Job: hold apart two upright steel plates behind a simulator's seat, and anchor the feet of two lifting cylinders.

The plates are 4.76 mm thick with 10.5 mm holes, and their inner faces are 242.5 mm apart. Through each hole comes an M10 bolt, class 10.9, from outside. It carries a spacer and the cylinder's eye, and projects 15.2 mm beyond the plate's inner face. It is tightened to 45 N m, about 22 kN.

The middle of each eye lies 27.8 mm outside the plate's inner face. A cylinder pushes or pulls with up to 2,000 N square to the bolt, thousands of times a day, and the two may act in opposition. Cables hang nearby, so no sharp edges. Around the axis a radius of 13 mm is free; beyond it the cables' conduits cross. One for each machine, 40 a year.

The overhung eyes bend the rod's ends: 2,000 N x 27.8 mm = 55.6 N m if the plates take none of it. The part is a plain round bar, 17.46 mm across and 242.5 mm long, with an M10 thread in each end.

The end face is the worst section. Between its chamfer and the plate's hole, 366 mm³ of section modulus is left, so bending gives 152 MPa. The bolt's clamp adds 22 kN over the 126 mm² of end face that bears on the plate, about 175 MPa. Together that is near 327 MPa, too much for mild steel, so the bar is 42CrMo4, quenched and tempered as bought.

Bright bar needs no turning on its outside. It is sawn, and each end is faced, chamfered 0.5 mm, drilled and tapped. The faces set the plates' distance. The thread is 22 mm deep for a bolt that enters 15.2, so the bolt can't bottom before it clamps. Nickel plating keeps off rust.

The model, in CadQuery:

```python
"""Link rod."""

import math
import cadquery as cq


def tan(degrees):
    return math.tan(math.radians(degrees))


PLATE = 4.76  # thickness of the two plates
LEAD_IN = 0.5
PITCH = {3: 0.5, 4: 0.7, 5: 0.8, 6: 1, 8: 1.25, 10: 1.5, 12: 1.75}  # ISO 261 coarse
CORE = {3: 2.5, 4: 3.3, 5: 4.2, 6: 5, 8: 6.8, 10: 8.5, 12: 10.2}  # tap drills
ROD_BAR = 17.462
ROD_TAP = 22
LINK_X = 126


def drilled_depth(m, depth):
    return depth + 3 * PITCH[m]


def tapped(m, depth):
    """A blind tapped hole, which goes down z from the origin."""
    core, full = CORE[m] / 2, drilled_depth(m, depth)
    return (
        cq.Workplane("XZ")
        .polyline([(0, 0), (m / 2, 0), (m / 2, -depth), (core, -depth), (core, -full), (0, -full - core / tan(59))])
        .close()
        .revolve(360, (0, 0), (0, 1))
    )


LINK_ROD_L = 2 * (LINK_X - PLATE)
length = LINK_ROD_L
bar = ROD_BAR
m = 10
depth = ROD_TAP

hole = tapped(m, depth).translate((0, 0, length / 2))
rod = (
    cq.Workplane("XY")
    .circle(bar / 2)
    .extrude(length / 2, both=True)
    .faces("|Z")
    .edges()
    .chamfer(LEAD_IN)
    .cut(hole)
    .cut(hole.mirror("XY"))
)

result = rod
```
